- Holds a drone's zoom camera between a tilt motor and a tilt bearing.
- Datum: the tilt axis at the camera's middle, with x along the axis.
- Camera: 50 mm wide, 60 mm high, 255 g. Its underside is 30 mm below the axis, with four M2.5 threads on 36 mm (x) by 34 mm.
- Motor and bearing axle seat at x +33 and -33. Each has a 12 mm shaft or spigot and four M3 threads on a 20 mm circle. Their screws go in from the camera's side.
- The camera must shift fore and aft until it balances on the axis.
- It tilts from 10° up to 100° down inside a ball-shaped nose of 73 mm inner radius.
- Shock: 86 m/s², or 22 N from the camera.
- 200 a year.

A U-shaped bracket reaches both sides of the axis in one piece. Cut and bent sheet makes it without a tool, and 5052-H32 takes a 2 mm inside radius in 2 mm sheet without cracking.

The outside width is the given 66 mm. That leaves 6 mm between camera and cheek on each side, enough for the M3 heads, which stand 1.7 mm high, and for the leads.

The floor is 48 mm long. Its four slots, 2.9 x 7.9 mm, let the camera move about 2.7 mm each way. Balance matters because the motor would otherwise have to hold the error all the time. The slots correct it fore and aft only. The cradle's own 33 g hangs 20 mm below the axis, so when the camera looks straight down the motor still holds 0.033 x 9.81 x 20 = 6.5 N mm. That is 6.5% of its rated 0.1 N m, which it can hold for good.

The cheeks narrow toward the axis and end in a rounded top 16 mm above it. This keeps 6 mm beyond the screw circle and saves weight. The nose doesn't call for it: the corners of a square top would lie 44 mm from the centre, still 29 mm inside the nose. Each has a 12.3 mm hole for the shaft and four of 3.4 mm for the screws.

CAD program (OpenSCAD, mm):

```openscad
// Camera cradle.

$fn = 96;

GIMBAL_BELL_PCD = 20;
GIMBAL_SHAFT = 12;
CAMERA = [50, 90, 60];
CRADLE_T = 2;
CRADLE_W = 66;
CRADLE_L = 48;
CRADLE_HUB = 16;
CAMERA_SCREWS = [36, 34];
SIDES = [1, -1];

CRADLE_Z = -CAMERA[2] / 2 - CRADLE_T;
eps = 0.01;


module bore(d, length) {
    cylinder(d = d, h = length + 2 * eps, center = true);
}

module oblong(w, h, r) {
    offset(r = r) offset(delta = -r) square([w, h], center = true);
}

module grid(w, h) {
    for (i = SIDES, j = SIDES)
        translate([i * w / 2, j * h / 2]) children();
}

module circle_of(d, count = 4, first = 45) {
    for (k = [0 : count - 1])
        rotate(first + 360 * k / count) translate([d / 2, 0]) children();
}

module side_view() {
    rotate([90, 0, 90]) children();
}

// The camera is shifted in these until it balances about the tilt axis.
module camera_slot() {
    oblong(2.9, 7.9, 1.44);
}

// The cradle seen from the side.
module cradle_cheek(bottom) {
    r = 10;
    shoulder = CRADLE_Z + 12;
    top = CRADLE_HUB - 3;
    slope = atan2(CRADLE_HUB - shoulder, CRADLE_L / 2 - top);
    hull() {
        translate([-CRADLE_L / 2, bottom]) square([CRADLE_L, shoulder - bottom]);
        for (i = SIDES)
            translate([i * (top - r * tan(slope / 2)), CRADLE_HUB - r]) circle(r);
    }
}

module section() {
    translate([0, CRADLE_Z + 40])
        difference() {
            oblong(CRADLE_W, 80, 2 * CRADLE_T);
            oblong(CRADLE_W - 2 * CRADLE_T, 80 - 2 * CRADLE_T, CRADLE_T);
        }
}

module cradle() {
    difference() {
        intersection() {
            rotate([90, 0, 0])
                linear_extrude(CRADLE_L + 2, center = true) section();
            side_view()
                linear_extrude(CRADLE_W + 2, center = true) cradle_cheek(CRADLE_Z - 1);
        }
        side_view() {
            bore(GIMBAL_SHAFT + 0.3, CRADLE_W);
            circle_of(GIMBAL_BELL_PCD) bore(3.4, CRADLE_W);
        }
        translate([0, 0, CRADLE_Z - eps])
            grid(CAMERA_SCREWS[0], CAMERA_SCREWS[1])
                linear_extrude(CRADLE_T + 2 * eps) camera_slot();
    }
}

cradle();
```
